Left rail of the moving stage in a two-stage forklift mast. Heights are from the floor with the mast down; fore-and-aft places are from the rail's mid-plane.

- Carriage rollers: 123.8 across, 37 mm tread, two in the rail, 364 apart. Their axles travel from 142 to 1,986 high on the mid-plane and enter from the truck's middle.
- Load on each: 44 kN fore or aft, 54 kN when the payload is shifted sideways.
- Foot roller: on a pin with a 59.9 shank, 142 high and 22 behind the mid-plane, pointing outward. The pin is welded in, and the carriage's roller passes its back.
- Top roller: on the fixed mast. It runs on a separate hard lip, welded to the outside of the rail along its rear edge, from 260 high to the top.
- The rail must stay between 100 and 2,040 high.
- Cross ties and the pads for a bolted lifting head are welded on behind.
- 40 a year.

The rollers need a track in front and one behind, so the rail is a channel that opens toward the truck's middle. I saw it from rolled mast section: 160 deep, flanges 57, 18 thick throughout. The 124 mm between the flanges gives the roller 0.2 of play.

It is 1,912 long, from 103 to 2,015 high. That carries the upper roller's axle to 29 mm below the top end. The two rollers bend the rail with 54 kN x 364 mm = 19.7 kN m, about 120 MPa.

One 60 mm hole near the foot takes the roller pin right through the web, so the pin can be welded and ground flush where the carriage's roller passes.

S355 welds well to the ties and the pads. Its weak point is the track: 54 kN on a 37 mm tread presses with about 930 MPa, so wear has to be tested.

CAD program (CadQuery, mm):

```python
"""Inner rail left.

z = 0 is the rail's lower end, 103 above the floor with the mast down. x = 0 is its mid-plane, with +x to the rear; +y is toward the truck's middle.
INNER_Z and FOOT_ROLLER_Z are heights from the floor with this stage lifted by 170.
"""

import cadquery as cq

RAIL_DEPTH, RAIL_WALL = 160, 18
OUTER_X = 250
INNER_X = 228
INNER_FLANGE = 57
INNER_Z = (273, 2185)
FOOT_ROLLER_Z = 312
SHANK_D = 60


def channel(flange, length):
    """Rolled mast section: its back at y = 0, its flanges toward +y."""
    half = RAIL_DEPTH / 2
    return (
        cq.Workplane("XY")
        .polyline([(-half, 0), (half, 0), (half, flange), (half - RAIL_WALL, flange), (half - RAIL_WALL, RAIL_WALL), (RAIL_WALL - half, RAIL_WALL),
                   (RAIL_WALL - half, flange), (-half, flange)])
        .close()
        .extrude(length)
    )


shank_hole = (
    cq.Workplane("XZ")
    .center(OUTER_X - INNER_X, FOOT_ROLLER_Z - INNER_Z[0])
    .circle(SHANK_D / 2)
    .extrude(-RAIL_WALL)
)

rail = channel(INNER_FLANGE, INNER_Z[1] - INNER_Z[0]).cut(shank_hole)

result = rail
```
